This is the front end of a flat servo motor: it bolts to a gearbox and carries the front bearing's steel liner and the motor's frame. From the mounting face, the gearbox needs a 220 mm square flange, a pilot 200 h7 and 4 mm high, four 13.5 mm holes on a 235 mm circle on the diagonals, and a way to jack the motor off. The frame's face lies 18 mm behind, with a 188 H7 bore to be sealed against water and M8 threads 19 mm deep on a 226 mm circle at 60°, 150°, 240° and 330°. The liner measures 106.10 to 106.125 mm from 8 to 22 mm behind the face, with a 110 mm head in front of that. It must stay tight at 80 °C under 784 N axially and 2,375 N radially. Coils begin 19.8 mm behind the face, between radii 63 and 86 mm. The limit is 2 kg, for 1,500 a year.

The 2 kg limit rules out iron, which would weigh over 4 kg in this shape. A356 gravity die casting suits 1,500 a year and gives the hollow for the coils, with eight 7 mm ribs across its floor and 2° of draft.

The liner seat is bored to 106 −0.025/0, so the fit is 0.10 to 0.15 mm tight. Warming by 60 K loosens it by 106 × 60 × 9.5×10⁻⁶ = 0.06 mm, which leaves 0.04. Shrinking the liner in also swells the pilot, so that is turned to 199.955 mm and gauged again afterwards.

A 6 mm long spigot centres the frame. Its groove leaves 1.5 mm for a 2 mm O-ring, a quarter of squeeze. The M8 heads and their 2 mm washers take 10 mm, so counterbores 10.5 mm deep keep them under the mounting face. Two M8 holes on a 250 mm circle take jacking screws.

The model, in CadQuery:

```python
"""Front bracket."""

import math
import cadquery as cq

CLEARANCE = {2.5: 2.7, 3: 3.4, 4: 4.5, 5: 5.5, 8: 9.0}
EDGE = 0.5  # chamfer on machined edges
FLANGE = 220
FLANGE_CORNER_D = 270
FLANGE_T = 16
FLANGE_CORNER_R = 4
PILOT_D = 199.955  # as turned, to h6; it swells, and is 200 h7 once the liner is shrunk in
PILOT_H = 4
MOUNT_CIRCLE = 235
MOUNT_HOLE = 13.5
JACK_CIRCLE = 250
JACK_ANGLE = 127.5
JACK_THREAD = 8
RECESS_D = 191  # the shallow cast recess in the pilot's face
RECESS_Z = 1.5
HUB_D = 121
HUB_Z = 3.5
DRAFT = 1  # degrees, on the outside of castings
CORE_DRAFT = 2  # degrees, in their hollows
BODY = 216  # across flats
FLAT = 135
NOTCH_R = 15.5
BODY_CORNER_R = 2
FRAME_Z = -18
BOLT_CIRCLE = 226
BOLT_ANGLE = 60
BOLT = 8
BOLT_BORE = 17.5
BOLT_BORE_DEPTH = 10.5
FRONT_REGISTER = 188
SPIGOT_L = 6
SPIGOT_WALL = 5
SPIGOT_PLAY = 0.02  # as turned; the stator stretches each register by 0.05 more
RING_DEPTH = 1.5  # from the bore to the groove's floor
RING_W = 2.65
RING_AT = 1.85  # from the joint face to the groove
POCKET_Z = -10
RIB_COUNT = 8
RIB_W = 7
RIB_Z = -16
CAST_FILLET = 3
SMALL_FILLET = 1.5
FRONT_BEARING = (40, 80, 18)
FRONT_BEARING_Z = -7  # its front face
LINER_D = 106
LINER_HEAD_D = 110
LINER_HEAD_Z = -8
LINER_HEAD_PLAY = 0.4
KEEPER_Z = FRONT_BEARING_Z - FRONT_BEARING[2]
HUB_BACK_Z = KEEPER_Z


def polar(radius, degrees):
    return radius * math.cos(math.radians(degrees)), radius * math.sin(math.radians(degrees))


def lean(height, degrees):
    """How far a drafted wall moves over its height."""
    return abs(height) * math.tan(math.radians(degrees))


def around(circle, first, count=4):
    """Evenly spaced points on a circle of that diameter."""
    return [polar(circle / 2, first + 360 * i / count) for i in range(count)]


MOUNT_POINTS = around(MOUNT_CIRCLE, 45)
JACK_POINTS = around(JACK_CIRCLE, JACK_ANGLE, 2)
BOLT_POINTS = around(BOLT_CIRCLE, BOLT_ANGLE)


def broken(corners):
    """The points of a half section. A corner (r, z, c) is chamfered by c."""
    points = []
    for i, (r, z, *size) in enumerate(corners):
        if not size:
            points.append((r, z))
            continue
        for other_r, other_z, *_ in (corners[i - 1], corners[(i + 1) % len(corners)]):
            along_z = abs(other_z - z) > abs(other_r - r)
            points.append((r, z + math.copysign(size[0], other_z - z)) if along_z else (r + math.copysign(size[0], other_r - r), z))
    return points


def turned(points):
    """A half section revolved about the z axis."""
    return cq.Workplane("XZ").polyline(points).close().revolve(360, (0, 0, 0), (0, 1, 0))


def bore_points(bore):
    """The room inside a bore, whose chamfers open outward."""
    (r_first, z_first, *_), (r_last, z_last, *_) = bore[0], bore[-1]
    return [(0, z_first), *broken([(2 * r_first, z_first), *bore, (2 * r_last, z_last)])[1:-1], (0, z_last)]


def flange_outline():
    return (
        cq.Sketch()
        .rect(FLANGE, FLANGE)
        .circle(FLANGE_CORNER_D / 2, mode="i")
        .vertices()
        .fillet(FLANGE_CORNER_R)
        .reset()
    )


def body_outline():
    """Four flats with a notch round each mounting hole."""
    reach = FLAT / 2 + 1
    return (
        cq.Sketch()
        .rect(BODY, FLAT)
        .rect(FLAT, BODY)
        .clean()
        .vertices(cq.selectors.BoxSelector((-reach, -reach, -1), (reach, reach, 1)))
        .fillet(NOTCH_R)
        .reset()
        .vertices(">X or <X or >Y or <Y")
        .fillet(BODY_CORNER_R)
        .reset()
    )


def spigot_corners(register, way):
    """A spigot's outside from its root to its tip, standing toward +z or -z from z = 0."""
    r, floor = (register - SPIGOT_PLAY) / 2, register / 2 - RING_DEPTH
    groove = [(r, way * RING_AT), (floor, way * RING_AT), (floor, way * (RING_AT + RING_W)), (r, way * (RING_AT + RING_W))]
    return [(r, 0), *groove, (r, way * SPIGOT_L, EDGE)]


def pocket_section(hub_d, hub_z, register, rim_z, floor_z):
    """The drafted hollow between a bracket's hub and its spigot."""
    inner, outer = hub_d / 2, register / 2 - SPIGOT_WALL
    beyond = rim_z - SPIGOT_L
    points = [
        (inner + lean(hub_z - floor_z, CORE_DRAFT) - lean(beyond - floor_z, CORE_DRAFT), beyond),
        (inner + lean(hub_z - floor_z, CORE_DRAFT), floor_z),
        (outer - lean(rim_z - floor_z, CORE_DRAFT), floor_z),
        (outer + lean(beyond - rim_z, CORE_DRAFT), beyond),
    ]
    return cq.Sketch().polygon([*points, points[0]]).vertices(">Y").fillet(CAST_FILLET).reset()


def front_pocket():
    """The front bracket's hollow, less its radial ribs."""
    pocket = (
        cq.Workplane("XZ")
        .placeSketch(pocket_section(HUB_D, HUB_BACK_Z, FRONT_REGISTER, FRAME_Z - SPIGOT_L, POCKET_Z))
        .revolve(360, (0, 0, 0), (0, 1, 0))
    )
    root_z = POCKET_Z + 1
    tip = RIB_W / 2 - lean(root_z - RIB_Z, 2 * CORE_DRAFT)
    rib = (
        cq.Workplane("YZ")
        .polyline([(-tip, RIB_Z), (tip, RIB_Z), (RIB_W / 2, root_z), (-RIB_W / 2, root_z)])
        .close()
        .extrude(FRONT_REGISTER / 2)
        .edges("|X and <Z")
        .fillet(SMALL_FILLET)
    )
    for i in range(RIB_COUNT):
        pocket = pocket.cut(rib.rotate((0, 0, 0), (0, 0, 1), 360 * (i + 0.5) / RIB_COUNT))
    return pocket.faces(">Z").edges("%LINE").fillet(SMALL_FILLET)


def recess_section():
    """The shallow cast recess in the pilot's face, with sloping sides."""
    top = 2 * PILOT_H
    inner, outer = HUB_D / 2, RECESS_D / 2
    slope = 20
    points = [
        (inner - lean(top - HUB_Z, slope), top),
        (inner + lean(HUB_Z - RECESS_Z, slope), RECESS_Z),
        (outer - lean(PILOT_H - RECESS_Z, slope), RECESS_Z),
        (outer + lean(top - PILOT_H, slope), top),
    ]
    return cq.Sketch().polygon([*points, points[0]]).vertices("<Y").fillet(SMALL_FILLET).reset()


FRONT_SPIGOT = [(r, FRAME_Z + z, *size) for r, z, *size in spigot_corners(FRONT_REGISTER, -1)]
FRONT_TURNED = [
    (0, HUB_Z),
    (HUB_D / 2 + 1, HUB_Z),
    (HUB_D / 2 + 1, PILOT_H),
    (PILOT_D / 2, PILOT_H, EDGE),
    (PILOT_D / 2, 0),
    (FRONT_SPIGOT[0][0], 0),
    *FRONT_SPIGOT,
    (HUB_D / 2 + 1, FRAME_Z - SPIGOT_L),
    (HUB_D / 2 + 1, HUB_BACK_Z),
    (0, HUB_BACK_Z),
]
LINER_SEAT = [
    ((LINER_HEAD_D + LINER_HEAD_PLAY) / 2, HUB_Z),
    ((LINER_HEAD_D + LINER_HEAD_PLAY) / 2, LINER_HEAD_Z),
    (LINER_D / 2, LINER_HEAD_Z, EDGE),
    (LINER_D / 2, HUB_BACK_Z, EDGE),
]

flange = (
    cq.Workplane("XY")
    .placeSketch(flange_outline())
    .extrude(-FLANGE_T, taper=DRAFT)
    .faces(">Z")
    .edges()
    .chamfer(EDGE)
)
# the land that the frame sits on
land = (
    cq.Workplane("XY", origin=(0, 0, -FLANGE_T))
    .placeSketch(body_outline())
    .extrude(FRAME_Z + FLANGE_T, taper=CORE_DRAFT)
)
recess = cq.Workplane("XZ").placeSketch(recess_section()).revolve(360, (0, 0, 0), (0, 1, 0))

bracket = (
    flange.union(land)
    .union(turned(broken(FRONT_TURNED)))
    .cut(turned(bore_points(LINER_SEAT)))
    .cut(recess)
    .cut(front_pocket())
    .pushPoints(MOUNT_POINTS)
    .hole(MOUNT_HOLE)
    .pushPoints(JACK_POINTS)
    .hole(JACK_THREAD)
    .pushPoints(BOLT_POINTS)
    .cboreHole(CLEARANCE[BOLT], BOLT_BORE, BOLT_BORE_DEPTH)
)

result = bracket
```
